This moving body of a linear axis links a ball nut to a 300 N payload, off centre by up to 100 mm, and to 1,630 N of stopping force acting 100 mm above its top. Heights are from the machine bed: two rows of 4 mm balls run 23 mm each side of the centreline at 16 mm and return 15 mm out through end caps; the channel floor is at 7 mm, the side covers leave a slot 40 mm wide and end at 65 mm, and a 52 mm dust strip crosses at 72.5 mm, with its guides seated at 64 mm beyond 22.5 mm from the middle. The nut, 41 mm up on a 16 mm screw, has a 28 mm body 47 mm long and M5 screws on a 38 mm circle; the payload bolts on at 78 mm by four M6 on 75 x 67 mm and two 5 mm dowels 67 mm apart, grease must enter from the side, within 41 mm of the centreline, and 1,000 a year are needed. M3 screws also hold the end caps (16 mm apart at 12.3 mm, with 2 mm pegs above them at 18.8 mm), the strip guides (14 mm apart, 35 mm from the middle), a cover that sits on the body at 74 mm (on 40 x 64 mm) and a sensor flag on the side away from the grease (10 mm apart at 71 mm).

The ball grooves need hard steel, while the body is narrow below and wide above. A solid block of 90 x 78 x 70 mm would weigh 3.9 kg and mostly become chips, so I cast it in 16MnCr5, case-harden the flanks and grind nut bore, grooves and pads.

A neck 38 mm wide passes the slot with 1 mm each side and leaves 5 mm of wall round the nut. Above it, wings carry two ribs with six pads. The deck between them is 72 mm up, just under the strip, and drops at both ends for the strip guides.

The rib ends therefore overhang. Stopping puts 1,630 x 100 / (2 x 75) = 1,087 N on a corner pad, the weight 75 N, and its 100 mm offset toward that corner another 300 N. Together that is about 1,460 N; 15.5 mm from the deck, on a 12 x 8 mm section, it gives 177 MPa, which the steel carries easily.

Grease enters by an M4 hole in the side, fills a chamber behind the nut and runs on to one end cap. Return bores are 4.3 mm.

The part in build123d (millimetres):

```python
"""Slider."""

from math import cos, radians, sin, sqrt, tan
from build123d import *

PITCH = {3: 0.5, 4: 0.7, 5: 0.8, 6: 1}
TAP_DRILL = {3: 2.5, 4: 3.3, 5: 4.2, 6: 5.1}
DRILL_POINT = 140
TAP_RUNOUT = 3  # pitches drilled beyond a blind thread
REAM_STOCK, REAM_RUNOUT = 0.2, 1
LEAD_IN = 0.5
WIDTH = 82
AXIS_Z = 41
CENTRE = [(0, AXIS_Z)]
LOCATOR_D, LOCATOR_DEPTH = 5, 8  # H7, for ISO 2338 dowels
BALL_D, BALL_Y, BALL_Z = 4, 23, 16
ARCH_R, CONTACT_ANGLE = 0.54 * BALL_D, 45  # gothic arches: a ball bears 950 N at rest
MOUTH_D, MOUTH_L = 4.7, 2  # the ends of grooves and return bores flare wider than the turns
RACE_GAP = 0.7  # ball centre to the faces of track and slider
RELIEF_W, RELIEF_DEPTH = 1.5, 2.5  # root of the grooves, room for the grinding wheel
TURN_R = 4
RETURN_D = 4.3
RETURN_Y = BALL_Y - 2 * TURN_R
CAP_SCREWS, CAP_THREAD = [(s * 8, 12.3) for s in (-1, 1)], 6
CAP_PEGS = [(s * 8, 18.8) for s in (-1, 1)]
PEG_D = 2
PEG_L = 2
SLIDER_L, SLIDER_Z0, FLANK_Z1, NECK_Y, NECK_R = 90, 8, 22, 19, 1
FLANK_Y = BALL_Y - RACE_GAP
WING_Z, RIB_Z, PAD_Z = 66, 74, 78
RIB_Y0, RIB_Y1 = 27, 39
DECK_L, DECK_Z, DECK_R, RAMP_SEAT_Z, ROOT_R = 44, 72, 5.5, 64, 0.5
PAD_L, PAD_PITCH, PAD_HOLE_Y, PAD_CHAMFER = 15, 37.5, 33.5, 0.5
PAD_THREADS = [(e * PAD_PITCH, s * PAD_HOLE_Y) for e in (-1, 1) for s in (-1, 1)]
PAD_LOCATORS = [(0, s * PAD_HOLE_Y) for s in (-1, 1)]
FLAG_HOLES, FLAG_THREAD = [(e * 5, 71) for e in (-1, 1)], 5
GREASE_X = -6.5
GREASE_Z = 69
NIPPLE_THREAD = 6
PLUG_THREAD = 5.5
SCREW_WAY_D = 17  # close round the screw, so that it holds the grease back
COVER_SCREWS = [(e * 20, s * 32) for e in (-1, 1) for s in (-1, 1)]
RAMP_SCREWS, RAMP_THREAD = [(35, s * 7) for s in (-1, 1)], 5.5
NUT_D = 28
NUT_BORE_DEPTH, CHAMBER_D, CHAMBER_L = 55, 29, 8  # the grease chamber behind the nut
NUT_PCD = 38
NUT_THREAD = 12
UP = (Align.CENTER, Align.CENTER, Align.MIN)


def across(x):
    """The section plane at x; its sketch axes are y and z."""
    return Plane.YZ.offset(x)


def on_x(x, way, points):
    """Places (y, z) on a face at x that looks along way * x."""
    return [Location((x, y, z), (0, 90 * way, 0)) for y, z in points]


def on_y(y, way, points):
    """Places (x, z) on a face at y that looks along way * y."""
    return [Location((x, y, z), (-90 * way, 0, 0)) for x, z in points]


def on_z(z, way, points):
    """Places (x, y) on a face at z that looks along way * z."""
    return [Location((x, y, z), (90 - 90 * way, 0, 0)) for x, y in points]


def bolt_square(pcd, z=AXIS_Z):
    """Four places (y, z) at 45 degrees on a bolt circle about the screw."""
    half = pcd / 2 / sqrt(2)
    return [(a * half, z + b * half) for a, b in ((-1, 1), (1, 1), (1, -1), (-1, -1))]


def mirrored(half):
    """A whole outline from its right half."""
    return [*half, *((-u, v) for u, v in reversed(half))]


def turned(outline):
    """A solid of revolution about z from its (radius, z) corners."""
    with BuildPart() as part:
        with BuildSketch(Plane.XZ):
            with BuildLine():
                Polyline(*outline, close=True)
            make_face()
        revolve(axis=Axis.Z)
    return part.part


def point_length(d):
    return d / 2 / tan(radians(DRILL_POINT / 2))


def drilled(d, depth):
    return turned([(0, 0), (d / 2, 0), (d / 2, -depth), (0, -depth - point_length(d))])


def stepped(d, depth, core, core_depth):
    return turned([(0, 0), (d / 2, 0), (d / 2, -depth), (core / 2, -depth), (core / 2, -core_depth),
                   (0, -core_depth - point_length(core))])


def tapped(d, depth):
    return stepped(d, depth, TAP_DRILL[d], depth + TAP_RUNOUT * PITCH[d])


def reamed(d, depth):
    return stepped(d, depth, d - REAM_STOCK, depth + REAM_RUNOUT)


def bored(d, depth):
    """A flat-bottomed seat with a lead-in."""
    return turned([(0, 0), (d / 2 + LEAD_IN, 0), (d / 2, -LEAD_IN), (d / 2, -depth), (0, -depth)])


def cut(form, places):
    """Sinks a hole form into the piece being built, at each place."""
    with Locations(*places):
        add(form, mode=Mode.SUBTRACT)


def arch_centre(side, up):
    """The centre (y, z) of one flank, from the ball's: the flank lies toward side * y and up * z, and touches the ball."""
    beyond = ARCH_R - BALL_D / 2
    return -side * beyond * cos(radians(CONTACT_ANGLE)), -up * beyond * sin(radians(CONTACT_ANGLE))


def groove_sketch():
    """The two gothic arches round a loaded ball, with their roots."""
    first, *others = [arch_centre(side, up) for side in (-1, 1) for up in (-1, 1)]
    with BuildSketch() as sketch:
        with Locations(first):
            Circle(ARCH_R)
        for centre in others:
            with Locations(centre):
                Circle(ARCH_R, mode=Mode.INTERSECT)
        Rectangle(2 * (RACE_GAP + RELIEF_DEPTH), RELIEF_W)
    return sketch.sketch


def groove_mouth():
    """The flare at a groove's end, over which a ball takes up its load."""
    return turned([(0, 0), (MOUTH_D / 2, 0), (BALL_D - MOUTH_D / 2, -2 * MOUTH_L), (0, -2 * MOUTH_L)])


end = SLIDER_L / 2
with BuildPart() as part:
    with BuildSketch(across(0)) as section:
        Polygon(*mirrored([(FLANK_Y, SLIDER_Z0), (FLANK_Y, FLANK_Z1), (NECK_Y, FLANK_Z1), (NECK_Y, WING_Z),
                           (RIB_Y1, WING_Z), (RIB_Y1, PAD_Z), (RIB_Y0, PAD_Z), (RIB_Y0, DECK_Z)]), align=None)
        fillet([v for v in section.vertices() if abs(v.X) < NECK_Y + 1], NECK_R)
        fillet(section.vertices().filter_by_position(Axis.Y, DECK_Z - 1, DECK_Z + 1), ROOT_R)
        with Locations((-BALL_Y, BALL_Z), (BALL_Y, BALL_Z)):
            add(groove_sketch(), mode=Mode.SUBTRACT)
        with Locations((-RETURN_Y, BALL_Z), (RETURN_Y, BALL_Z)):
            Circle(RETURN_D / 2, mode=Mode.SUBTRACT)
    extrude(amount=end, both=True)
    with BuildPart(mode=Mode.SUBTRACT) as ramp_seats:
        with BuildSketch(Plane.XY.offset(RAMP_SEAT_Z)):
            with Locations(((DECK_L + end) / 2, 0), (-(DECK_L + end) / 2, 0)):
                RectangleRounded(end, 2 * RIB_Y0, DECK_R)
        extrude(amount=PAD_Z - RAMP_SEAT_Z)
        fillet(ramp_seats.edges().group_by(Axis.Z)[0], ROOT_R)
    with BuildPart(mode=Mode.SUBTRACT) as gaps:  # leaves three pads on each rib
        with Locations((-PAD_PITCH / 2, 0, RIB_Z), (PAD_PITCH / 2, 0, RIB_Z)):
            Box(PAD_PITCH - PAD_L, WIDTH, PAD_Z - RIB_Z, align=UP)
        fillet(gaps.edges().filter_by(Axis.Y).group_by(Axis.Z)[0], ROOT_R)
    chamfer(part.edges().group_by(Axis.Z)[-1], PAD_CHAMFER)
    cut(drilled(6, PAD_Z - WING_Z), on_z(PAD_Z, 1, PAD_THREADS))
    cut(reamed(LOCATOR_D, LOCATOR_DEPTH), on_z(PAD_Z, 1, PAD_LOCATORS))
    cut(drilled(3, RIB_Z - WING_Z), on_z(RIB_Z, 1, COVER_SCREWS))
    cut(tapped(3, FLAG_THREAD), on_y(-RIB_Y1, -1, FLAG_HOLES))
    with Locations(*on_x(end, 1, CENTRE)):
        Hole(SCREW_WAY_D / 2)
    cut(bored(NUT_D, NUT_BORE_DEPTH), on_x(end, 1, CENTRE))  # H6, the pilot of the DIN 69051 nut
    with Locations(*on_x(end - NUT_BORE_DEPTH, 1, CENTRE)):
        Cylinder(CHAMBER_D / 2, CHAMBER_L, align=UP, mode=Mode.SUBTRACT)
    cut(tapped(5, NUT_THREAD), on_x(end, 1, bolt_square(NUT_PCD)))
    for e in (-1, 1):
        cut(tapped(3, RAMP_THREAD), on_z(RAMP_SEAT_Z, 1, [(e * x, y) for x, y in RAMP_SCREWS]))
        cut(tapped(3, CAP_THREAD), on_x(e * end, e, CAP_SCREWS))
        cut(drilled(PEG_D, PEG_L + 1), on_x(e * end, e, CAP_PEGS))
        cut(groove_mouth(), on_x(e * end, e, [(s * BALL_Y, BALL_Z) for s in (-1, 1)]))
        with Locations(*on_x(e * end, e, [(s * RETURN_Y, BALL_Z) for s in (-1, 1)])):
            CounterSinkHole(RETURN_D / 2, MOUTH_D / 2, MOUTH_L, 90)
    # Grease way: in from the nipple, down the riser into the chamber, where it packs the screw's thread
    # at the open end of the nut, and on to the end cap at -x, away from the nut's flange
    riser = GREASE_Z - SLIDER_Z0 - point_length(TAP_DRILL[6])
    cut(stepped(4, NIPPLE_THREAD, TAP_DRILL[4], RIB_Y1), on_y(RIB_Y1, 1, [(GREASE_X, GREASE_Z)]))
    cut(stepped(6, PLUG_THREAD, TAP_DRILL[6], riser), on_z(SLIDER_Z0, -1, [(GREASE_X, 0)]))
    cut(drilled(TAP_DRILL[4], end + GREASE_X), on_x(-end, -1, [(0, BALL_Z)]))

result = part.part
```
